When the thumb of our prosthetic hand closes at its base, its tip should bend too, without a motor of its own. A link does this.

Datum: the thumb's base axis, X along the thumb, Y toward the fingers, thumb at 0°, which is nearly open. The link turns on a 2 mm pin of the fixed bracket at (1.5, -4.8) and on a 2 mm pin of the tip at (64.3, -1.9). The thumb turns from -8 to 36° on an axle 4 mm in diameter, which crosses the link's plane at the datum.

The thumb's drive is in the way: a tube 12 mm in diameter, with its axis from (2.8, -11.9) through (19.4, -11.4), present between X = 8.6 and 30.4. The link runs in a channel 2.9 mm wide in the thumb's mid-plane. A push of 50 N on the thumb's pad pulls it with 165 N. It is visible and meets sweat. Quantity: 600 a year.

Flat, thin, open to sweat and needed 600 times a year: the link is laser cut from 2.5 mm stainless 304, which leaves 0.2 mm on each side in the channel.

A straight bar as wide as its eyes would touch the drive tube. The link therefore arches toward the fingers between its eyes, and its lower edge stays about 1 mm off the tube with the thumb at 0°.

With the thumb at 36° a straight upper edge beside the bracket's eye would pass the thumb's axle with only 0.1 mm, which the tolerance of laser cutting can use up. That edge therefore has a hollow of 2.4 mm radius, centred 1.9 mm from the bracket's pin toward the tip's pin and 4.7 mm toward the fingers. This leaves about 0.4 mm and does not cut into the eye.

The arch is kept shallow, so the line of pull still runs inside the metal. The most heavily loaded place is 5 mm from the bracket's pin: there the link is 2.86 mm wide and its middle lies 1.23 mm off that line. With 165 N this gives 165 / 7.15 = 23 MPa of pull and 165 × 1.23 / 3.41 = 60 MPa of bending, together 83 MPa. Stainless 304 yields at about 205 MPa.

The eyes have a radius of 2.4 mm. Their holes are drilled and reamed to 2.05 mm in one jig, 62.8 mm apart, because that distance sets the tip's angle.

The model, in CadQuery:

```python
"""Thumb link. Origin on the bracket's pin, X toward the tip's pin, Y toward the fingers, Z along the pins."""

import math
import cadquery as cq

PIN = 2
THUMB_LEAN = 39
TIP_JOINT = (60, -10)
TIP_PIN = (8.4, 3.6)
THUMB_ANCHOR = (1.5, -4.8)
THUMB_LINK_T = 2.5


def outline(circles):
    """Tangents and arcs round circles (x, y, r), anticlockwise."""
    spans = []
    for (ax, ay, ra), (bx, by, rb) in zip(circles, circles[1:] + circles[:1]):
        heading = math.atan2(by - ay, bx - ax) + math.asin((ra - rb) / math.hypot(bx - ax, by - ay))
        ox, oy = math.sin(heading), -math.cos(heading)
        spans.append(((ax + ox * ra, ay + oy * ra), (bx + ox * rb, by + oy * rb)))
    sketch = cq.Workplane("XY").moveTo(*spans[0][0])
    for (_, b), (c, _) in zip(spans, spans[1:] + spans[:1]):
        sketch = sketch.lineTo(*b).tangentArcPoint(c, relative=False)
    return sketch.close()


ON_THUMB = cq.Location((*TIP_JOINT, 0), (0, 0, 1), THUMB_LEAN)
THUMB_SPAN = cq.Vector((ON_THUMB * cq.Location((*TIP_PIN, 0))).toTuple()[0]) - cq.Vector(*THUMB_ANCHOR)


def thumb_link_outline():
    """It arches over the drive tube. The last circle is the hollow that clears the thumb's axle"""
    span = THUMB_SPAN.Length
    return [(0, 0, 2.4), (5.2, -4.2, -4), (span - 6, -6, -5), (span, 0, 2.4), (30, 12.4, -10), (9, -1.9, 5), (1.9, 4.7, -2.4)]


link = (
    outline(thumb_link_outline())
    .extrude(THUMB_LINK_T / 2, both=True)
    .faces(">Z")
    .workplane(origin=(0, 0, 0))
    .pushPoints([(0, 0), (THUMB_SPAN.Length, 0)])
    .hole(PIN + 0.05)
)

result = link
```
